A switch's snap mechanism is carried and stopped by this part. Datum: the main pivot's axis at the plate face toward the mechanism; y to the rear, z up.

M8 studs with plain 8 mm roots are bolted through at y = 0 and y = −160, both at z = 0. A spring pushes them apart with up to 550 N, 21.6 mm from the face. A 14 mm rod, parallel to the pivot at 42 mm radius, swings from 108° to 63° above +y and must stop at both angles. It rests there with up to 12.9 N m and arrives with a hard blow.

The chassis lies 79 mm below the pivot, with M5 nuts 17 mm outboard of the face at y = −135, −75, −25 and 25. The box's side is 30 mm outboard. One per switch, 1,200 a year, indoors.

Pivot, spring abutment and rod stops must keep their distances, so all are cut in one plate: 3 mm S355, laser cut, bent once and zinc plated.

The spring's force then closes within the plate and does not load the chassis. Because it acts off the face, it bends the plate by 550 × 23.1 = 12.7 N m. The upright is 95 mm high, less an 8.2 mm hole, so stress is about 12,700 / (86.8 × 3² / 6) = 98 MPa.

A curved slot 15 mm wide guides the 14 mm rod's path with play, and its ends are the two stops. Holding 12.9 N m at 42 mm radius puts 307 N on an end. The plate rises to 58 mm round the slot and leaves at least 8 mm of steel outside it.

The foot turns outboard by 25 mm, inside the 30 mm available, and four screws spread along it hold the plate against the blows.

The model, in CadQuery:

```python
"""Mechanism plate."""

from math import cos, radians, sin
import cadquery as cq

PLATE = 3
SCREW_CLEAR = 5.8
M8_CLEAR = 8.2
BACK = 50  # from here to AXIS_Z, heights in the whole switch; the plate uses only PAN - AXIS_Z, from pivot to chassis
PAN = BACK + 25
BASE_H = 40
DECK = PAN + BASE_H
AXIS_H = 39
AXIS_Z = DECK + AXIS_H
MECH_SCREWS = [(-17, y) for y in (-135, -75, -25, 25)]
BAIL_D = 14
BAIL_R = 42
BAIL_OFF = 108
BAIL_SWING = 45
ABUTMENT_Y = -160


def curved_slot(plane, r, start, sweep, width):
    def at(radius, angle):
        return radius * cos(radians(angle)), radius * sin(radians(angle))

    inner, outer = r - width / 2, r + width / 2
    mid, end = start + sweep / 2, start + sweep
    return (
        cq.Workplane(plane)
        .moveTo(*at(inner, start))
        .threePointArc(at(inner, mid), at(inner, end))
        .tangentArcPoint(at(outer, end), relative=False)
        .threePointArc(at(outer, mid), at(outer, start))
        .tangentArcPoint(at(inner, start), relative=False)
        .close()
    )


foot = PAN - AXIS_Z  # underside of the foot
bend = 2 * PLATE  # outside radius of the bend

plate = (
    cq.Workplane("XZ", origin=(0, 35, 0))
    .moveTo(-25, foot)
    .lineTo(-bend, foot)
    .tangentArcPoint((0, foot + bend), relative=False)
    .lineTo(0, 16)
    .lineTo(-PLATE, 16)
    .lineTo(-PLATE, foot + bend)
    .tangentArcPoint((-bend, foot + PLATE), relative=False)
    .lineTo(-25, foot + PLATE)
    .close()
    .extrude(35 + 15 - ABUTMENT_Y)
)
plate = plate.union(
    cq.Workplane("YZ")
    .polyline([(-80, 16), (35, 16), (35, 50), (27, 58), (-28, 58)])
    .close()
    .extrude(-PLATE)
)
plate = plate.cut(
    curved_slot("YZ", BAIL_R, BAIL_OFF - 0.6, 1.2 - BAIL_SWING, BAIL_D + 1).extrude(-PLATE)  # its ends stop the rod
)
plate = plate.cut(
    cq.Workplane("YZ")
    .pushPoints([(0, 0), (ABUTMENT_Y, 0)])
    .circle(M8_CLEAR / 2)
    .extrude(-PLATE)
)
plate = plate.cut(
    cq.Workplane("XY", origin=(0, 0, foot))
    .pushPoints(MECH_SCREWS)
    .circle(SCREW_CLEAR / 2)
    .extrude(PLATE)
)

result = plate
```
